This ring is the turning half of a cart wheel's steering bearing; 300 a year. Heights are from the plate under it.

- **Plate:** recess 108 mm across and 3 deep, round a 100 mm cable hole; eight M8 threads on a 120 circle, the first at 22.5 degrees.
- **Balls:** 32 of 10 mm on a 150 circle, at height 12. They must carry load both ways and go in through this ring.
- **Outer ring:** bore 150.5, underside at height 3. Our seal (seat 143.5 across, 2 high) rides on it; the outer ring's rides on our top, outside 141.
- **Socket plate:** lies on top at height 22, with four M4 screws on a 122 circle from 45 degrees.
- **Grease:** an M6 nipple, reached from above.

It carries 7.9 kN down, 3.1 kN sideways and 815 N m of tilt, in dust. The vehicle's underside is at height 28, round a 140 mm opening through which the nipple is reached.

Load both ways on a single row of balls calls for a four-point race, so the groove is a pointed arch of 5.3 mm radius that touches each ball at 45 degrees. The ring is turned from 42CrMo4 tube. Only the race is induction hardened, to 56 HRC, and ground; the threads stay tough.

The outside is 149.5 mm, which leaves 0.5 mm to the outer ring. A 107.91 mm spigot centres it in the plate. The M8 heads are sunk 8.5 mm so that the socket plate lies flat, and about 3 mm of steel remains between their counterbores and the race.

A 12 mm radial hole at 90 degrees lets the balls in. It takes a plug, held by a 3 mm cross pin. The nipple's thread is opposite, with a 3 mm way to the race. A step at the foot, 143.5 mm across and 2 high, seats the lip seal.

CAD program (FreeCAD, mm):

```python
"""Inner ring."""

import math
import FreeCAD as App
import Part
from FreeCAD import Vector

LEAD = 0.5  # lead-in chamfer
WIDE_SLIP = 0.09  # off a pilot's diameter, over 100 mm
PITCH = {3: 0.5, 4: 0.7, 5: 0.8, 6: 1, 8: 1.25, 10: 1.5}
CLEAR = {4: 4.5, 5: 5.5, 6: 6.6, 8: 9, 10: 11}
COUNTERBORE = {4: (8, 4.5), 5: (9, 5.5), 8: (14, 8.5), 10: (17, 10.5)}
PLATE_Z, PLATE_T = 239, 12
PLATE_TOP = PLATE_Z + PLATE_T
CABLE_BORE = 100
RING_PILOT_D, RING_PILOT_H = 108, 3
RING_BOLTS = 8
RACE_Z, RACE_D, RACE_GAP = 263, 150, 0.5
BALL_D = 10
GROOVE_R = 5.3
BALL_PLAY = 0.02
INNER_H, INNER_PCD = 22, 120
RACE_SEAL_W = 2
RACE_SEAL_DEPTH = 3
PLUG_ANGLE = 90
PLUG_D = 12
PLUG_PIN_D = 3
PLUG_PIN_R = 58
NIPPLE_R, NIPPLE_THREAD_L, GREASE_WAY_D = 60, 7.5, 3  # opposite the plug
BRIDGE_PCD = 122
BRIDGE_ANGLES = (45, 135)
SMALL_THREAD_L = 7


def polar(radius, angle):
    return radius * math.cos(math.radians(angle)), radius * math.sin(math.radians(angle))


def bolt_circle(pcd, count, start=0):
    return [polar(pcd / 2, start + 360 * k / count) for k in range(count)]


INNER_HOLES = bolt_circle(INNER_PCD, RING_BOLTS, 22.5)
BRIDGE_HOLES = bolt_circle(BRIDGE_PCD, 4, BRIDGE_ANGLES[0])
PLUG_PIN_AT, NIPPLE_AT = polar(PLUG_PIN_R, PLUG_ANGLE), polar(-NIPPLE_R, PLUG_ANGLE)


def section(*corners):
    """Half section of a round piece. A corner is (diameter, z), with a chamfer as third size."""
    points = [Vector(c[0] / 2, 0, c[1]) for c in corners]
    outline = []
    for k, corner in enumerate(corners):
        p = points[k]
        if len(corner) == 3:
            for q in (points[k - 1], points[(k + 1) % len(points)]):
                outline.append(p + (q - p).normalize() * corner[2])
        else:
            outline.append(p)
    return Part.Face(Part.makePolygon(outline + outline[:1]))


def turned(face):
    """A face revolved about the Z axis."""
    return face.revolve(Vector(0, 0, 0), Vector(0, 0, 1), 360)


def tap_drill_depth(size, depth):
    return depth + 3 * PITCH[size]


def tapped(size, depth, deep):
    """A blind tapped hole down from z = 0, drilled to the depth deep, with the drill's point."""
    core = size - PITCH[size]
    return turned(section((0, 0), (size, 0), (size, -depth), (core, -depth), (core, -deep), (0, -deep - 0.18 * core)))


RACE_OFFSET = (GROOVE_R - BALL_D / 2 - BALL_PLAY) * math.sqrt(0.5)


def raceway(side, z):
    """Gothic arch in a section, outward (1) or inward (-1) of the ball circle at z: the ball touches it at 45 degrees."""
    x = RACE_D / 2 - side * RACE_OFFSET
    half_width = math.sqrt(GROOVE_R**2 - RACE_OFFSET**2)
    half_height = GROOVE_R - RACE_OFFSET
    left, right = Vector(x - half_width, 0, z), Vector(x + half_width, 0, z)
    upper = Part.Arc(left, Vector(x, 0, z + half_height), right).toShape()
    lower = Part.Arc(right, Vector(x, 0, z - half_height), left).toShape()
    return Part.Face(Part.Wire([upper, lower]))


def radial(d, start, angle, z):
    """A cylinder lying at height z, outward from the radius start."""
    cylinder = Part.makeCylinder(d / 2, RACE_D)
    turn = App.Rotation(Vector(0, 0, 1), angle) * App.Rotation(Vector(0, 1, 0), 90)
    cylinder.Placement = App.Placement(Vector(*polar(start, angle), z), turn)
    return cylinder


LOWER_SEAL_D = RACE_D - RACE_GAP - 2 * RACE_SEAL_DEPTH
GREASE_HOLE_DEPTH = PLATE_TOP + INNER_H - RACE_Z + GREASE_WAY_D / 2

outside, race = RACE_D - RACE_GAP, RACE_Z - PLATE_TOP
pilot, foot = RING_PILOT_D - WIDE_SLIP, LEAD - RING_PILOT_H
ring = turned(section((CABLE_BORE, foot, LEAD), (pilot, foot, LEAD), (pilot, 0), (LOWER_SEAL_D, 0, 0.3), (LOWER_SEAL_D, RACE_SEAL_W), (outside, RACE_SEAL_W, LEAD),
                      (outside, INNER_H, LEAD), (CABLE_BORE, INNER_H, 1)))
ring = ring.cut(turned(raceway(-1, race)))
head_d, head_h = COUNTERBORE[8]
for x, y in INNER_HOLES:
    ring = ring.cut(Part.makeCylinder(CLEAR[8] / 2, INNER_H - foot, Vector(x, y, foot)))
    ring = ring.cut(Part.makeCylinder(head_d / 2, head_h, Vector(x, y, INNER_H - head_h)))
for x, y in BRIDGE_HOLES:
    hole = tapped(4, SMALL_THREAD_L, tap_drill_depth(4, SMALL_THREAD_L))
    ring = ring.cut(hole.translated(Vector(x, y, INNER_H)))
ring = ring.cut(radial(PLUG_D, 0, PLUG_ANGLE, race))
ring = ring.cut(Part.makeCylinder(PLUG_PIN_D / 2, INNER_H - foot, Vector(*PLUG_PIN_AT, foot)))
ring = ring.cut(tapped(6, NIPPLE_THREAD_L, GREASE_HOLE_DEPTH).translated(Vector(*NIPPLE_AT, INNER_H)))
ring = ring.cut(radial(GREASE_WAY_D, NIPPLE_R, PLUG_ANGLE + 180, race))

result = ring.removeSplitter()
Part.show(result)
```
